Half a turn of this crank raises a shuttle's deck by 45 mm; a track roller on its face does the lifting. Zero is the inner end of its bearing housing, plus is toward the deck.

- Coupling hub: bore 28, from -75.3 to -39.3, key 8 x 7 x 32.
- Chain sprocket: bore 28, from -37.5 to -7.5, key 8 x 7 x 28.
- Both keys sit opposite the roller's pin, as on the other cranks, so that all rollers rise together.
- Two 6206 bearings, bore 30: 7 to 23 and 60 to 76, with a loose spacer tube between.
- The housing ends at 80, the deck's beam begins at 110.7.
- Roller: 21 long, inner ring 22 across, clamped to the crank's face at 105 by a pin threaded M16 x 1.5 over 16 mm.

The roller carries 3.8 kN. The coupling brings 170 N m; the sprocket passes half of it on to another crank. Expect 40 half turns an hour. 300 a year.

A stroke of 45 means a throw of 22.5. The roller's load acts 47.5 mm beyond the nearer bearing, so the 30 mm journal bends with 180 N m, 68 MPa, in every stroke. The 28 mm stub takes 170 N m, 40 MPa before its keyways are counted. I turn shaft and disc from one piece of 42CrMo4, which leaves no pressed or welded joint in that path.

The disc is 75 across and 24 thick, from 81 to 105. It clears the housing by 1 and holds 20 mm of M16 x 1.5 thread, with 7 mm of metal outside it.

A 37 mm collar stops the bearings at 76, and a circlip groove before 7 closes the stack. Both seats are 30.01, a press fit. Between them the journal drops to 29.8, so the far bearing is pressed over the near seat, slides across and is pressed home. Both keyways lie in line; the coupling's runs out at the end.

The part in CadQuery (millimetres):

```python
"""Driven crank."""

import cadquery as cq

WALL_X = 258
BEARING_BORE = 30
BEARING_W = 16
JOURNAL_D = BEARING_BORE + 0.01
SLIP = 0.03
SHAFT_GROOVE = (28.6, 1.6)
COLLAR_D = 37
STUB_D = 28
WAIST_D = 29.8
LEAD_IN = 1
FLANGE_T = 14
BEARING_ZS = (7, 60)
JOURNAL_END = BEARING_ZS[1] + BEARING_W
KEY = (8, 7, 32)
SHORT_KEY = (8, 7, 28)
KEY_SINK = 4
CHAIN_40 = dict(pitch=12.7, roller=7.92, inner=7.95, pin=3.97, length=31, height=12, plate=1.5, tooth=7, row=14.4)
COUPLING_X = 165
COUPLING_GAP = CHAIN_40["row"] - CHAIN_40["tooth"]
STUB_X = COUPLING_X + COUPLING_GAP / 2
OPEN_KEYWAY, COUPLING_KEY = (*KEY[:2], KEY[2] + 2 * KEY[0]), KEY[2] / 2 - KEY[0] / 2  # runs out at a shaft's end; its middle lies this far in
STROKE = 45
CRANK_D = 75
CRANK_T = 24
CRANK_FACE = 105
THROW = STROKE / 2
CRANK_MOUTH = WALL_X - FLANGE_T
TIE_SHOULDER = -7.5
TIE_KEY = -22.5
STUD_D = 16
STUD_THREAD = 20
PITCH = {2.5: 0.45, 3: 0.5, 4: 0.7, 5: 0.8, 6: 1, 8: 1.25, 10: 1.5, 12: 1.75, 14: 2, 16: 1.5, 22: 1}
CORE = {2.5: 2.05, 3: 2.5, 4: 3.3, 5: 4.2, 6: 5, 8: 6.8, 10: 8.5, 12: 10.2, 16: 14.5, 22: 21}


def blind_thread(d, depth, origin):
    """A tapped hole, drilled two pitches deeper."""
    top = cq.Workplane("XY", origin=origin)
    thread = top.circle(d / 2).extrude(-depth)
    return thread.union(top.circle(CORE[d] / 2).extrude(-(depth + 2 * PITCH[d])))


def step(d, z0, z1):
    return cq.Workplane("XY", origin=(0, 0, z0)).circle(d / 2).extrude(z1 - z0)


def keyway(d, z, key=KEY, sink=KEY_SINK):
    """A keyway on the +x side of a shaft along z."""
    plane = cq.Plane(origin=(d / 2 - sink, 0, z), xDir=(0, 0, 1), normal=(1, 0, 0))
    return cq.Workplane(plane).slot2D(key[2], key[0]).extrude(2 * sink)


BETWEEN = (BEARING_ZS[0] + BEARING_W, BEARING_ZS[1])  # the room between two bearings


def neck(d, start, end):
    """Turns a length of a 30 mm journal down to d."""
    return (
        cq.Workplane("XY", origin=(0, 0, start))
        .circle((BEARING_BORE + 1) / 2)
        .circle(d / 2)
        .extrude(end - start)
    )


WAIST = (BETWEEN[0] + 3, BETWEEN[1] - 3)  # a bearing slides over it to its seat
DRIVEN_CRANK_TIP = STUB_X - CRANK_MOUTH

stub = step(STUB_D - SLIP, DRIVEN_CRANK_TIP, TIE_SHOULDER).faces("<Z").edges().chamfer(LEAD_IN)
journal = step(JOURNAL_D, TIE_SHOULDER, JOURNAL_END).faces("<Z").edges().chamfer(LEAD_IN / 2)
collar = step(COLLAR_D, JOURNAL_END, CRANK_FACE)
crank = step(CRANK_D, CRANK_FACE - CRANK_T, CRANK_FACE).faces(">Z").edges().chamfer(LEAD_IN)

shaft = (
    stub.union(journal)
    .union(collar)
    .union(crank)
    .cut(neck(WAIST_D, *WAIST))
    .cut(neck(SHAFT_GROOVE[0], BEARING_ZS[0] - SHAFT_GROOVE[1], BEARING_ZS[0]))
    .cut(keyway(STUB_D, TIE_KEY, SHORT_KEY))
    .cut(keyway(STUB_D, DRIVEN_CRANK_TIP + COUPLING_KEY, OPEN_KEYWAY))
    .cut(blind_thread(STUD_D, STUD_THREAD, (-THROW, 0, CRANK_FACE)))  # for the crank pin
)

result = shaft
```
